Two of these carry a hexacopter on the ground, one on each side. Each hangs from a single upright at its middle.

- The upright is an aluminium bar, 20 mm along the skid and 10 mm across. Its foot can be cut to fit, and it is welded on without heat treatment afterwards.
- The laden aircraft's centre of mass is 300 mm above the ground. It must not tip fore or aft on a 15° slope.
- A nose-first touchdown puts 300 N upward on one end.
- The skid must slide over grass without catching. A bought soft plug for 20 x 3 mm round tube closes each end and reaches 12 mm into the bore.
- Its finish is applied after welding, and rain that gets inside must be able to leave.

Make 1,000 a year.

Not tipping at 15° needs 300 × tan 15° = 80 mm of contact each way. I make the skid 250 mm long, which gives 125 mm each way and holds to more than 22°. Going longer would raise the bending at the weld.

Round tube with plugged ends slides over grass, and the skid itself needs only sawing and drilling. With 20 mm outside diameter and a 3 mm wall, the modulus is 597 mm³. From the end to the upright's face is 115 mm, so 300 N gives 58 MPa. I allow 110 MPa beside a weld in 6061. A 1.5 mm wall would see 92 MPa, too close for hired aircraft.

Two 3 mm drains are drilled in the underside, 20 mm from the ends, where the skid hardly bends. They let out water, and the plugs stop short of them.

The model, in OpenSCAD:

```openscad
// Skid.

$fn = 96;

SKID_D = 20;
SKID_WALL = 3;
SKID_L = 250;
DRAIN_D = 3;
SKID_DRAIN_Y = 105;  // near the ends, where the skid hardly bends

eps = 0.01;

difference() {
    rotate([90, 0, 0])
        linear_extrude(SKID_L, center = true)
            difference() {
                circle(SKID_D / 2);
                circle(SKID_D / 2 - SKID_WALL);
            }

    // Drains underneath
    for (y = [-SKID_DRAIN_Y, SKID_DRAIN_Y])
        translate([0, y, -SKID_D])
            cylinder(d = DRAIN_D, h = SKID_D + eps);
}
```
